A thumb switches a toy quadcopter on through this piece, which passes the push to a small switch on the circuit board. Heights are from the top of the switch's key, mm.
- Switch key: 1.6 across, needs 2 N and moves 0.25.
- Opening in the shell above it: a round-ended slot 9.3 x 3.9, long side across the craft. Its collar's lower edge is at 2.7.
- The shell's outside slopes down 15° to the rear and is 4.9 high over the key's centre.
- The button may stand at most 0.7 above that slope, or a landing upside down would press it.
- Screw posts beside the slot leave 12 between them.
- It is laid loose into the upturned shell and must stay captive afterwards.
- Tolerances between shell and board must never hold the switch down.

Nothing needs to fasten this piece: a flange under the collar keeps it in, and the switch holds it up. It is moulded in ABS, which slides well enough in the slot and feels firm.

The head is 9 x 3.6 mm, so it has 0.15 mm of play a side. Its top follows the 15° slope and stands 0.4 mm proud, enough to find by touch and below the 0.7 limit. The edge is rounded by 0.4.

The flange is 0.6 mm wider all round and 1 mm thick, with its top at 2.4. That leaves 0.3 mm of free lift under the collar, which takes up the tolerances so that the key is not pressed at rest. A blade in the middle, 2 mm from front to rear, meets the key. Two blind slots from below, 1.7 mm wide, core out the head from the blade to 3.55 mm off the middle. A round stem between two round holes would leave a lump 3.6 mm thick beside walls of about 1 mm, and the top would sink there. The blade runs on up between the slots as a web, 0.8 mm thick where it meets the top. That is a little over half of the 1.4 mm of plastic in the top above it, which is thin enough not to draw the top in. From there web and blade taper as one piece to 0.7 mm at the tip, so that the blade doesn't overhang the slots and the mould draws off downward.

The part in CadQuery (millimetres):

```python
"""Power button. Its origin is the blade's tip, which rests on the switch.

The Z and Y constants and CANOPY_REAR are places on the whole craft, where this origin lies at y = 38, z = 28.9.
"""

import math
import cadquery as cq

Z_SEAM = 26.2  # underside of the circuit board
ABS_WALL = 1
RIB_DRAFT = 0.6
TAIL_SLOPE = 15
Z_CREST = 35
CANOPY_REAR = 33.5
BOARD_T = 0.8
Z_BOARD_TOP = Z_SEAM + BOARD_T
SWITCH_H = 1.9
BUTTON_SIZE, BUTTON_PROUD, BUTTON_ROUND = (9, 3.6), 0.4, 0.4  # it stands less proud than the 0.7 at which a landing upside down would press it
BUTTON_LIFT = 0.3  # free play under the collar, so that no stack of tolerances holds the switch down
Y_BUTTON, Z_COLLAR, BUTTON_FLANGE, BUTTON_CORE_W, BUTTON_CORE_L = 38, 31.6, 0.6, 1.7, 1.5
BUTTON_BLADE = (0.8, 2)  # at its root under the top, which a thicker one would draw in
FAR = 60  # cutters reach this far


def tan(degrees):
    return math.tan(math.radians(degrees))


def along_x(outline, x0, x1):
    """A prism of a (y, z) outline."""
    return cq.Workplane("YZ").workplane(offset=x0).polyline(outline).close().extrude(x1 - x0)


def tail_facet(depth):
    """All above the sloping tail."""
    y, z = CANOPY_REAR, Z_CREST - depth / math.cos(math.radians(TAIL_SLOPE))
    return along_x([(y - 10, z + 10 * tan(TAIL_SLOPE)), (y + 15, z - 15 * tan(TAIL_SLOPE)), (y + 15, FAR), (y - 10, FAR)], -FAR, FAR)


foot = Z_BOARD_TOP + SWITCH_H
flange = Z_COLLAR - BUTTON_LIFT - foot

button = (
    cq.Workplane("XY", origin=(0, 0, flange))
    .slot2D(*BUTTON_SIZE)
    .extrude(Z_CREST + 1 + BUTTON_LIFT - Z_COLLAR, taper=RIB_DRAFT)
    .cut(tail_facet(-BUTTON_PROUD).translate((0, -Y_BUTTON, -foot)))
    .faces(">Z")
    .edges()
    .fillet(BUTTON_ROUND)
)

collar = (
    cq.Workplane("XY", origin=(0, 0, flange - ABS_WALL))
    .slot2D(*(size + 2 * BUTTON_FLANGE for size in BUTTON_SIZE))
    .extrude(ABS_WALL)
)

# the core, which the blade parts into two slots
core = (
    cq.Workplane("XY", origin=(0, 0, flange - ABS_WALL))
    .slot2D(BUTTON_SIZE[0] - BUTTON_SIZE[1] + BUTTON_CORE_W, BUTTON_CORE_W)
    .extrude(ABS_WALL + BUTTON_CORE_L, taper=RIB_DRAFT)
)

# web and blade in one taper, down to the switch
blade = (
    cq.Workplane("XY", origin=(0, 0, flange + BUTTON_CORE_L))
    .rect(*BUTTON_BLADE)
    .extrude(-(flange + BUTTON_CORE_L), taper=RIB_DRAFT)
)

result = button.union(collar).cut(core).union(blade)
```
